Grip for the driven wheels of a cat toy on wood, tile and laminate. When the toy is blocked, the pair of wheels also turns on the spot about an upright axis between them, and should scrub as little as possible.
- Wheel rim: 19.5 mm across in the middle, narrowing to 19.4 mm at its edges, 4 mm wide. A ridge runs round its middle, 0.6 mm high, 1 mm wide at the top and 1.4 mm at the foot, with six even gaps of 2.2 mm.
- The axle is 12 mm above the floor. Both wheels are fixed on it, the middle of each 7.7 mm from the upright axis.
- The wheel turns in a slot 4.8 mm wide.
- Load: 27 N on each wheel when a cat leans on the toy; up to 60 mN m of drive torque.
- It must stay on without glue and mustn't mark floors.
- Two per toy, 200,000 a year.

The axle's height fixes the outside at 24 mm. A thermoplastic elastomer grips smooth floors, needs no curing and stretches enough to pass over the wheel's ridge. It must be a non-marking grade, whose oil and pigment stay in it, because the tyres slip on the floor.

Inside, a groove matches the ridge and stops the tyre walking off sideways. Six keys, 2 mm wide, fill the gaps in the ridge and carry the torque. Even if one tyre took all 60 mN m, that is about 6 N at 10 mm radius, or 1 N a key, so no glue is needed. The bore is 0.1 mm smaller than the rim beside the ridge, and the same size as the rim at its edges. So light a fit can be lost in the moulding's tolerance, but the ridge and the keys hold the tyre without it.

The tyre is 4 mm wide, so it clears the slot by 0.4 mm on each side. Its edges are rounded by 1.5 mm, which leaves a flat only 1 mm wide in the middle of the tread. That spares only the twisting within each contact when the wheels turn on the spot. Fixed on one axle, they can't roll opposite ways, so in half a turn the two tyres together slip 3.14 x 2 x 7.7 = 48 mm over the floor, however narrow the tread. The tyre can't lessen that: the wheels would have to stand closer together, with smaller gears between them. Letting one wheel run free on the axle won't do. The upright shaft that drives the axle also pushes the pair round with the same torque, and a single driven tyre can hold against no more than 7.7 / 12 = 64% of it, so the toy would keep turning on the spot and never run straight.

The model, in build123d:

```python
"""Tyre."""

from build123d import *

WHEEL_D = 24
WHEEL_W = 4
WHEEL_RIM_D = 19.5
TYRE_KEYS = 6


def turned(*points):
    """A solid of revolution about z through (r, z) points; a third number rounds that corner."""
    with BuildPart() as solid:
        with BuildSketch(Plane.XZ) as section:
            Polygon(*(p[:2] for p in points), align=None)
            for r, z, radius in (p for p in points if len(p) == 3):
                fillet(section.vertices().sort_by_distance((r, z, 0))[0], radius)
        revolve(axis=Axis.Z)
    return solid.part


def tyre_keys(inner, width):
    """The keys in a tyre's groove, or the gaps for them in the wheel's ridge."""
    with BuildPart() as keys:
        with BuildSketch(Plane.XY):
            with PolarLocations(inner, TYRE_KEYS, 180 / TYRE_KEYS):
                Rectangle(1.8, width)
            Circle(inner, mode=Mode.SUBTRACT)
        extrude(amount=0.7, both=True)
    return keys.part


r, half = WHEEL_RIM_D / 2, WHEEL_W / 2
with BuildPart() as tyre:
    add(turned((r - 0.05, -half), (WHEEL_D / 2, -half, 1.5), (WHEEL_D / 2, half, 1.5), (r - 0.05, half), (r - 0.05, 0.7), (r + 0.6, 0.5), (r + 0.6, -0.5), (r - 0.05, -0.7)))
    add(tyre_keys(r - 0.05, 2))

result = tyre.part
```
